A charcoal trap lies across the top deck of a gas chromatograph and cleans the vented gas. It is a consumable, so it must lift out upward without tools once its tubes are loose. Two identical supports carry it, 75 mm apart.

The trap weighs 40 g. It is 16 mm round at one support and hexagonal at the other, 16 mm over its corners. Its axis runs level, 41 mm above the deck.

For each support the 1.2 mm steel deck has one 2.7 mm pilot hole for a 3.5 mm tapping screw. It lies under the trap's axis, 11 mm along it from the support's near face. The cabinet's top is 74 mm above the deck.

The instrument is often moved, so the trap must not roll or jump out sideways. 4,000 supports a year.

The load is only 0.2 N per support, so handling and cost decide. An angle of 1.5 mm galvanised steel, laser-cut with one bend, needs no coating and no mould.

The upright is 28 mm wide with a 16.5 mm slot, open at the top and round at the bottom. The slot's centre is 41.25 mm above the deck, so the round trap rests on the bottom of the slot with its axis at 41 mm. The hexagonal part fits the same slot over its corners, and one piece serves both places.

The slot is 0.5 mm wider than the trap. A 16 mm slot would have no clearance: cut 0.1 mm narrow, it would already grip the trap, which then wouldn't drop in or lift out by hand.

The two horns are 5.75 mm wide and rise 12 mm above the trap's axis. That is 4 mm higher than the trap itself, so it can't roll out when the instrument is carried, yet it lifts straight up. The horns' outer corners are rounded to 2.5 mm.

The foot is 18 mm long, with a 4 mm hole 11 mm from the upright's outer face. It is as wide as the upright, which steadies the clip on its single screw.

The part in FreeCAD (millimetres):

```python
"""Fork clip."""

import math
import FreeCAD as App
import Part
from FreeCAD import Vector

BASE_T = 1.5
CLEAR = 4
DECK = 391
CLIP_SEAT = 432
TRAP_D = 16

seat = CLIP_SEAT - DECK
width = TRAP_D + 0.5  # lets the trap drop in and lift out by hand
horns = 12
top = seat + horns

# bent sheet, drawn as its section in XZ
bend = 2 * BASE_T  # outer radius, and the centre of both arcs
outer_mid = bend - bend * math.sqrt(0.5)
inner_mid = bend - BASE_T * math.sqrt(0.5)
p1 = Vector(0, -14, top)
p2 = Vector(0, -14, bend)
p3 = Vector(bend, -14, 0)
p4 = Vector(18, -14, 0)
p5 = Vector(18, -14, BASE_T)
p6 = Vector(bend, -14, BASE_T)
p7 = Vector(BASE_T, -14, bend)
p8 = Vector(BASE_T, -14, top)
section = Part.Wire([
    Part.LineSegment(p1, p2).toShape(),
    Part.Arc(p2, Vector(outer_mid, -14, outer_mid), p3).toShape(),
    Part.LineSegment(p3, p4).toShape(),
    Part.LineSegment(p4, p5).toShape(),
    Part.LineSegment(p5, p6).toShape(),
    Part.Arc(p6, Vector(inner_mid, -14, inner_mid), p7).toShape(),
    Part.LineSegment(p7, p8).toShape(),
    Part.LineSegment(p8, p1).toShape(),
])
part = Part.Face(section).extrude(Vector(0, 28, 0))

# outer corners of the horns
corners = [e for e in part.Edges
           if abs(e.CenterOfMass.z - top) < 1e-4 and abs(abs(e.CenterOfMass.y) - 14) < 1e-4]
part = part.makeFillet(2.5, corners)

# slot for the trap, open at the top
r = width / 2
low = seat + (width - TRAP_D) / 2  # raised, so that the trap's axis lies at seat
high = seat + 20
s1 = Vector(0, -r, low)
s2 = Vector(0, r, low)
s3 = Vector(0, r, high)
s4 = Vector(0, -r, high)
slot = Part.Wire([
    Part.Arc(s1, Vector(0, 0, low - r), s2).toShape(),
    Part.LineSegment(s2, s3).toShape(),
    Part.LineSegment(s3, s4).toShape(),
    Part.LineSegment(s4, s1).toShape(),
])
part = part.cut(Part.Face(slot).extrude(Vector(BASE_T, 0, 0)))

# screw hole in the flange
part = part.cut(Part.makeCylinder(CLEAR / 2, BASE_T, Vector(11, 0, 0)))

result = part.removeSplitter()
Part.show(result)
```
